A drone's 25 kg load hangs on a pivoting gate. This part holds the gate shut and lets it fall when a servo moves. All of it lies between two side plates 5.4 mm apart. Positions are ahead of the load's line and below the bay floor.

- The gate's end, 5 mm thick, has a flat underside 43 mm down, from 30 to 44 mm ahead. It presses down with 78 N.
- Two fixed sleeves, 8 mm across, are 41 mm down, at 69 and 103 mm ahead.
- The servo's 3 mm pin turns at 15 mm radius about a point 85 ahead and 16 down. It swings 60°, evenly about straight down, and moves ahead to release. Peak torque is 3.2 N m.

It must hold without power, in soot and spray. 60 a year.

A slide moving square to the load holds by itself, because the gate's weight has no component along its travel. Everything lies in one plane, so I laser-cut it from 5 mm 304 stainless, which leaves 0.4 mm of play between the side plates and resists wet soot.

The pin's swing gives 15 mm of travel. The nose reaches back to 36 mm, 8 mm under the gate's end, so it withdraws with 7 mm to spare. It is 7 mm deep, and 78 N bends it with only about 10 MPa.

Two slots, 8.3 mm high, run on the sleeves, and their ends stop the slide. An upright tab has a 3.2 mm slot, open at the top, that lets the pin rise and fall as it swings.

With friction of 0.3 at nose and sleeves, drawing it takes about 87 N, or 1.3 N m at the servo.

CAD program (build123d, mm):

```python
"""Release latch."""

import math
from functools import cache
from build123d import *

GATE_T = 5
GATE_PIVOT = (-18, -43)
GUIDE_D = 8
GUIDE_PLAY = 0.3
LATCH_FROM, LATCH_BODY, LATCH_TO, LATCH_Z, LATCH_H, LATCH_GUIDES = 36, 45, 111, -41, 18, (69, 103)
SERVO_AT = (85, -16)
HORN_R = 15
SERVO_ANGLE = 60
LATCH_TRAVEL = 2 * HORN_R * math.sin(math.radians(SERVO_ANGLE / 2))
YOKE_TAB, YOKE_SLOT = (14, -24), (3.2, -34)
CUT = Mode.SUBTRACT


def polar(r, angle, across=0):
    a = math.radians(angle)
    return (r * math.cos(a) - across * math.sin(a), r * math.sin(a) + across * math.cos(a))


def patch(x, y, mode=Mode.ADD, r=0):
    with Locations((sum(x) / 2, sum(y) / 2)):
        size = abs(x[1] - x[0]), abs(y[1] - y[0])
        RectangleRounded(*size, r, mode=mode) if r else Rectangle(*size, mode=mode)


def outline(points, mode=Mode.ADD):
    turn = sum(a[0] * b[1] - b[0] * a[1] for a, b in zip(points, [*points[1:], points[0]]))
    Polygon(*(points if turn > 0 else points[::-1]), align=None, mode=mode)


HORN_START = -90 - SERVO_ANGLE / 2
CRANK_AT = tuple(a + b for a, b in zip(SERVO_AT, polar(HORN_R, HORN_START)))


@cache
def make_release_latch():
    low, high = LATCH_Z - LATCH_H / 2, LATCH_Z + LATCH_H / 2
    with BuildPart() as latch:
        with BuildSketch() as face:
            outline([(LATCH_FROM, low), (LATCH_TO, low), (LATCH_TO, high), (LATCH_BODY, high), (LATCH_BODY, GATE_PIVOT[1]), (LATCH_FROM, GATE_PIVOT[1])])
            fillet(face.vertices(), 1.5)
            patch((CRANK_AT[0] - YOKE_TAB[0] / 2, CRANK_AT[0] + YOKE_TAB[0] / 2), (LATCH_Z, YOKE_TAB[1]), r=2)
            patch((CRANK_AT[0] - YOKE_SLOT[0] / 2, CRANK_AT[0] + YOKE_SLOT[0] / 2), (YOKE_SLOT[1], 0), CUT, 1.5)
            with Locations(*[(y - LATCH_TRAVEL / 2, LATCH_Z) for y in LATCH_GUIDES]):
                SlotCenterToCenter(LATCH_TRAVEL, GUIDE_D + GUIDE_PLAY, mode=CUT)
        extrude(amount=GATE_T)
    return latch.part


result = make_release_latch()
```
